A drone's camera and its fork, 13 g together, hang on one end of this shaft and roll ±43° about it, with knocks of 50 g at a centre of mass 13.7 mm ahead of the shaft's front face. Measured aft from that face, the fork's plastic plate is moulded round the first 1.6 mm, a motor's magnet cup with a 2.74 mm bore and a 0.4 mm floor sits against the plate, and two 2 x 5 x 1.5 mm ball bearings (inner rings 2.8 mm across) start at 2.4 and 6.4 mm with a loose sleeve between them. A spacer from 7.9 mm and an M2 thin nut from 8.5 to 9.5 mm clamp the inner rings; the yearly need is 500,000.

Bending just ahead of the first bearing sets the material. A 50 g knock on 13 g is 6.4 N; with a lever of 16.1 mm that makes 103 N mm, and a 1.99 mm shaft sees 133 MPa. Stainless 303 takes that, and it turns well from bar in one set-up with the thread at the free end.

The head is 5.8 mm across and 1.6 mm thick, as thick as the plate. A groove 0.8 mm wide and 0.6 mm deep round its edge fills with plastic, so the shaft cannot pull out. It could still turn if the rim were as round as the groove: only the plastic's friction would hold the shaft against the nut's torque. So the rim has a straight knurl of 0.5 mm pitch, 36 notches 0.2 mm deep, rolled before the groove is cut, and both 0.4 mm lands beside the groove key into the plastic. Rolling raises the rim, which is therefore turned to about 5.64 mm first and ends at 5.8 mm. The plastic in the notches shears over 36 x 0.39 x 0.8 = 11.2 mm²; at 30 MPa and a radius of 2.9 mm it holds about 970 N mm. The 1.4 mm relief behind the thread would twist off at 360 N mm, even if the steel bore 500 MPa in shear, so the nut cannot turn the head in the plate.

Next comes a collar, 2.7 mm across and 0.8 mm long. It centres the magnet cup and gives the first bearing's inner ring its stop, without touching the outer ring.

The seat is 0.01 mm under the bearings' bore, so they slide on by hand. The M2 thread fills the last 1.6 mm, behind a relief of 1.4 mm diameter. Overall length is 10 mm.

CAD program (FreeCAD, mm):

```python
"""Roll shaft. A grooved and knurled head for the yoke, a collar, the seat of both bearings, and a thread for the nut that clamps their inner rings."""

import FreeCAD as App
import Part
from FreeCAD import Vector

GIMBAL_Y = -60
YOKE_Y = (13.7, 15.3)
BEARING = (2, 5, 1.5)
SLIP = 0.01
COLLAR_D, COLLAR_T = 2.7, 0.8  # it centres a magnet cup and stops the bearing
ROLL_HEAD_D, ROLL_GROOVE = 5.8, (0.8, 0.6)  # the yoke is moulded round this head and into its groove: width, depth
ROLL_KNURL = (36, 0.2)  # notches across the head's rim, which keep the shaft from turning in the yoke: number, depth
SHIM = (2.05, 2.8, 0.6)
NUT_H = 1
MOUNT_BACK = -38.4


def outline(points):
    """A flat face through points."""
    return Part.Face(Part.makePolygon(points + points[:1]))


def about(middle, size):
    return middle - size / 2, middle + size / 2


ROLL_SHAFT = (YOKE_Y[1] - YOKE_Y[0], MOUNT_BACK + SHIM[2] + NUT_H + 0.5 - GIMBAL_Y - YOKE_Y[0])
ROLL_THREAD, ROLL_CHAMFER, RELIEF = 1.6, 0.25, (1.4, 0.8)  # the thread's length and chamfer; its relief's diameter and width

(head, tip), seat = ROLL_SHAFT, (BEARING[0] - SLIP) / 2
notches, depth = ROLL_KNURL
rim = ROLL_HEAD_D / 2
groove = about(head / 2, ROLL_GROOVE[0])
relief = (tip - ROLL_THREAD - RELIEF[1], tip - ROLL_THREAD)

profile = [
    (0, 0), (rim, 0),
    (rim, groove[0]), (rim - ROLL_GROOVE[1], groove[0]), (rim - ROLL_GROOVE[1], groove[1]), (rim, groove[1]),
    (rim, head), (COLLAR_D / 2, head), (COLLAR_D / 2, head + COLLAR_T), (seat, head + COLLAR_T),
    (seat, relief[0]), (RELIEF[0] / 2, relief[0]), (RELIEF[0] / 2, relief[1]), (seat, relief[1]),
    (seat, tip - ROLL_CHAMFER), (seat - ROLL_CHAMFER, tip), (0, tip),
]
shaft = outline([Vector(x, 0, z) for x, z in profile]).revolve(Vector(0, 0, 0), Vector(0, 0, 1), 360)

# the straight knurl: 90 degree notches, drawn from just outside the rim
notch = outline([
    Vector(rim - depth, 0, 0),
    Vector(rim + 0.05, -depth - 0.05, 0),
    Vector(rim + 0.05, depth + 0.05, 0),
]).extrude(Vector(0, 0, head))
knurl = [notch.rotated(Vector(0, 0, 0), Vector(0, 0, 1), i * 360 / notches) for i in range(notches)]

result = shaft.cut(knurl)
Part.show(result)
```
